The keys of a laboratory instrument come up through its moulded front, and the area round them needs a dark, wipeable facing that frames them and has room for legends.

Take the centre of the large round key as datum, x right, y up. That key is 39 mm across. Four keys of 16 mm stand at x -59 and -38, y ±10.5. These four move straight in and out. The large one is a rocker for four directions and tips by about 2°, round a point some 5 mm below the front. None of the keys may rub. They stand at least 0.5 mm proud of the front.

The front is flat from x -105 to 40 and y -32 to 32. The moulder will sink a shallow recess to your outline, so that no edge can be picked up. Gloved, wet fingers and 20% ethanol are normal. We build 600 instruments a year.

A printed moulding would need its own tool, while a film can be cut by laser from a drawing. I use self-adhesive PET, 0.5 mm thick: it bears ethanol and still lies lower than the keys.

The outline is 116 x 50 mm. That leaves 5.1 mm above and below the large key's opening, and almost 20 mm to the left of the small keys for legends. The corners are rounded by 1 mm.

Each opening is 0.8 mm larger than its key, so there is 0.4 mm all round. When the large key tips, it shifts by 5 x tan 2° = 0.17 mm at the front, which leaves 0.23 mm. Between two small keys a web of 21 - 16.8 = 4.2 mm remains, wide enough to stick down. One sheet frames all five keys, so their openings keep their spacing when it is laid in the recess.

The part in FreeCAD (millimetres):

```python
"""Keypad foil. The origin is the centre of its outline, on the adhesive side; the large key's centre, the brief's datum, lies at x 29, y 0."""

import FreeCAD as App
import Part
from FreeCAD import Vector


def corners(x, y, w, h):
    return [(x + sx * w / 2, y + sy * h / 2) for sy in (-1, 1) for sx in (-1, 1)]


KEYPAD_X, KEYPAD_Z, KEYPAD_SIZE, FOIL_T = 65, 219, (116, 50), 0.5
CORNER_R = 1
KEY_D = 16
KEYS_AT = corners(45.5, KEYPAD_Z, 21, 21)
ROCKER_D = 39
ROCKER_X = 94
KEY_OPENINGS = [*((x, y, KEY_D + 0.8) for x, y in KEYS_AT), (ROCKER_X, KEYPAD_Z, ROCKER_D + 0.8)]

panel = Part.makeBox(*KEYPAD_SIZE, FOIL_T, Vector(-KEYPAD_SIZE[0] / 2, -KEYPAD_SIZE[1] / 2, 0))
upright = [e for e in panel.Edges if e.BoundBox.ZLength > FOIL_T / 2]
panel = panel.makeFillet(CORNER_R, upright)

openings = [
    Part.makeCylinder(d / 2, FOIL_T + 2, Vector(x - KEYPAD_X, y - KEYPAD_Z, -1))
    for x, y, d in KEY_OPENINGS
]

result = panel.cut(openings)
Part.show(result)
```
